A palletizing robot stands on a hollow eight-sided pedestal. This part is half of its shell and gives service access. Datum: the floor plate's upper face and the pedestal's vertical axis; y points out through the middle of this half.

- Stands on the floor plate, which is 1320 across flats with a 900 hole.
- Carries the top plate: underside at 952, 1140 across flats with a 780 hole, through which a fitter's arm reaches on upward, flats parallel to the floor plate's.
- Meets the other half-shell at y = 0, where that one's outer faces lie at x = ±560.
- Leave a ledge for a weld under the top plate's edge.
- A fitter must reach two oil plugs by arm, at height 1056 and 95 from the axis.
- The whole shell bears 55 kN m of tilt and 21 kN m of twist in a crash.
- Wet, dusty hall; 400 a year.

Half an octagon can be folded from one sheet, so the shell needs only two upright seams. I laser-cut S235, 8 thick, and make four 45° bends at an inside radius of 16. The outside comes to 1120 across flats, which leaves 10 mm under the top plate's edge for the weld.

Treated as a round tube of radius 556, the complete shell has a section modulus of π × 556² × 8 = 7.8 million mm³. The crash's 55 kN m then gives 7 MPa, so an opening is affordable.

The access hole is 300 across, in the middle flat, with its centre at height 732. That is 220 below the upper edge: near enough to reach up to the plugs, with 70 mm of wall left above it for the weld and the load. The flat is about 460 wide, so some 80 remains on each side. The hole is cut with the blank.

The model, in build123d:

```python
"""Far pedestal wall."""

import math
from typing import NamedTuple
from build123d import *

def polar(r, angle, centre=(0, 0)):
    return centre[0] + r * math.cos(math.radians(angle)), centre[1] + r * math.sin(math.radians(angle))


def circle_of(count, r, first=0, centre=(0, 0)):
    return [polar(r, first + 360 * k / count, centre) for k in range(count)]


def xyz(vector, digits=4):
    return [round(v, digits) + 0.0 for v in vector]


CENTRE = (0, 0)
PEDESTAL_H = 1000
LEAD_IN = 0.8
PITCH = {3: 0.5, 4: 0.7, 5: 0.8, 6: 1, 8: 1.25, 10: 1.5, 12: 1.75, 16: 2, 20: 2.5, 24: 3}


class Cut(NamedTuple):
    """A machined feature that runs along axis from start to end, at places given in the two other coordinates.

    kind: drill, tap, ream; bore (a fit, with a lead-in); pocket; face (runs out over the edge); groove (inside a bore);
    ring (a groove in a face); flat (between two corners, left by a cutter of diameter d). inner: the diameter that is open already, or stays.
    frame: for features that lie at a slant. lead: the length and angle of a countersink, or of a lead-in that is more than a broken edge.
    """

    kind: str
    at: list
    d: float
    start: float
    end: float
    axis: str = "Z"
    inner: float = 0
    through: bool = False
    pitch: float = 0
    frame: Location = Location()
    lead: tuple = ()

    def points(self, level):
        k = "XYZ".index(self.axis)
        return [(self.frame * Pos(*p[:k], level, *p[k:])).position for p in self.at]

    @property
    def way(self):
        return (self.points(self.end)[0] - self.points(self.start)[0]).normalized()

    def solids(self):
        depth, r = abs(self.end - self.start), self.d / 2
        if self.kind == "flat":
            square = self._replace(frame=Location())
            a, b = square.points(self.start)[0], square.points(self.end)[1]
            block = box(*(sorted(pair) for pair in zip(a, b)))
            return [self.frame * block.fillet(r, block.edges().filter_by(getattr(Axis, self.axis)))]
        if self.kind == "bore" or self.lead:
            length, angle = self.lead or (LEAD_IN, 45)
            tool = turned([(0, 0), (r + length * math.tan(math.radians(angle)), 0), (r, length), (r, depth), (0, depth)])
        else:
            tool = tube(self.inner if self.kind == "ring" else 0, self.d, 0, depth)
        return [Plane(p, z_dir=self.way) * tool for p in self.points(self.start)]

    def threads(self, male=False):
        return [{"male": male, "d": self.d, "pitch": self.pitch or PITCH[self.d], "from": xyz(a), "to": xyz(b)} for a, b in zip(self.points(self.start), self.points(self.end))]


def remove(*solids):
    add(list(solids), mode=Mode.SUBTRACT)


def box(x, y, z):
    return Solid.make_box(x[1] - x[0], y[1] - y[0], z[1] - z[0], Plane((x[0], y[0], z[0])))


def rod(d, start, end):
    way = Vector(end) - Vector(start)
    return Solid.make_cylinder(d / 2, way.length, Plane(start, z_dir=way))


def corners(points):
    """The circles (x, y, r) that round the corners (x, y, radius) of an anticlockwise polygon; r is negative in a hollow corner."""
    circles = []
    for before, here, after in zip(points[-1:] + points[:-1], points, points[1:] + points[:1]):
        p = Vector(here[:2])
        a, b = (p - Vector(before[:2])).normalized(), (Vector(after[:2]) - p).normalized()
        r = math.copysign(here[2] if len(here) > 2 else 0, a.cross(b).Z)
        centre = p + Vector(-a.Y - b.Y, a.X + b.X) * (r / (1 + a.dot(b)))
        circles.append((centre.X, centre.Y, r))
    return circles


def belt(circles, inset=0.0):
    """The outline that runs anticlockwise round the circles, on their common tangents."""
    circles = [(Vector(x, y), r - inset) for x, y, r in circles]
    normals, edges = [], []
    for (a, ra), (b, rb) in zip(circles, circles[1:] + circles[:1]):
        normals.append(math.atan2((b - a).Y, (b - a).X) - math.acos((ra - rb) / (b - a).length))
    for k, (centre, r) in enumerate(circles):
        after, r_after = circles[(k + 1) % len(circles)]
        swing = (normals[k] - normals[k - 1]) % math.copysign(math.tau, r)
        ways = [Vector(math.cos(t), math.sin(t)) for t in (normals[k - 1], normals[k - 1] + swing / 2, normals[k])]
        if r:
            edges.append(Edge.make_three_point_arc(*(centre + way * r for way in ways)))
        edges.append(Edge.make_line(centre + ways[2] * r, after + ways[2] * r_after))
    return Wire(edges)


def outline(points):
    return Face(belt(corners(points)))


def turned(profile):
    """A body of revolution about z, from corners (r, z) or (r, z, radius)."""
    return Solid.revolve(Plane.XZ * outline(profile), 360, Axis.Z)


def tube(bore, d, z0, z1):
    return turned([(bore / 2, z0), (d / 2, z0), (d / 2, z1), (bore / 2, z1)])


BASE_BOLTS = [polar(458, quarter + side) for quarter in range(0, 360, 90) for side in (-12, 12)]
BASE_PINS = circle_of(2, 470, 90)


class Plate(NamedTuple):
    """A flat piece on z = 0: its outline, the holes (places, diameter) that are cut with it, and those drilled afterwards."""

    shape: Face
    thickness: float
    holes: tuple = ()
    drilled: tuple = ()

    def blank(self):
        with BuildSketch() as sketch:
            add(self.shape)
            for at, d in self.holes:
                with Locations(*at):
                    Circle(d / 2, mode=Mode.SUBTRACT)
        return sketch.sketch.face()


def tapped(at, d, thickness, pitch=0):
    return Cut("tap", at, d, thickness, 0, through=True, pitch=pitch)


def octagon(flats):
    return circle_of(8, flats / 2 / math.cos(math.pi / 8), 22.5)


def folded(path, thickness, radius):
    """The section of a sheet whose middle follows path, bent to an inside radius."""
    points, sides = [Vector(p) for p in path], ([], [])
    ways = [(b - a).normalized() for a, b in zip(points, points[1:])]
    for p, a, b in zip(points, ways[:1] + ways, ways + ways[-1:]):
        for side, edge in zip((-1, 1), sides):
            q, turn = p + Vector(-a.Y - b.Y, a.X + b.X) * (side * thickness / 2 / (1 + a.dot(b))), side * a.cross(b).Z
            edge.append((q.X, q.Y, 0 if abs(turn) < 1e-6 else radius + thickness * (turn < 0)))
    return outline(sides[0] + sides[1][::-1])


PEDESTAL_FLATS, PEDESTAL_WALL_T, PEDESTAL_BEND_R = 1140, 8, 16
FLOOR_PLATE = Plate(outline([(*p, 20) for p in octagon(1320)]), 20, (([CENTRE], 900), (circle_of(8, 615), 26)), (tapped(circle_of(4, 660, 22.5), 20, 20),))  # anchor and jacking holes
LOCATING_PIN = (20, 18, 12, 12)  # DIN 6321: head (g6) and shank (n6), each across and long
PEDESTAL_BORE = 780
PEDESTAL_TOP = Plate(outline([(*p, 20) for p in octagon(PEDESTAL_FLATS)]), 28, (([CENTRE], PEDESTAL_BORE),),
                     (tapped(BASE_BOLTS, 24, 28), Cut("ream", BASE_PINS, LOCATING_PIN[2], 28, 0, through=True)))
PEDESTAL_WALL_H = PEDESTAL_H - FLOOR_PLATE.thickness - PEDESTAL_TOP.thickness
HAND_HOLE_D, HAND_HOLE_Z = 300, PEDESTAL_WALL_H - 220  # the way to the oil cover under the robot's turning drive, whose magnetic plugs are cleaned at an overhaul
PEDESTAL_WALL = [(PEDESTAL_FLATS / 2 - 14, 0), *octagon(PEDESTAL_FLATS - 28)[:4], (14 - PEDESTAL_FLATS / 2, 0)]


def make_pedestal_wall():
    with BuildPart() as part:
        extrude(folded(PEDESTAL_WALL, PEDESTAL_WALL_T, PEDESTAL_BEND_R), PEDESTAL_WALL_H, dir=(0, 0, 1))
    return part.part


with BuildPart() as part:
    add(make_pedestal_wall())
    remove(rod(HAND_HOLE_D, (0, 0, HAND_HOLE_Z), (0, PEDESTAL_FLATS, HAND_HOLE_Z)))

result = part.part
```
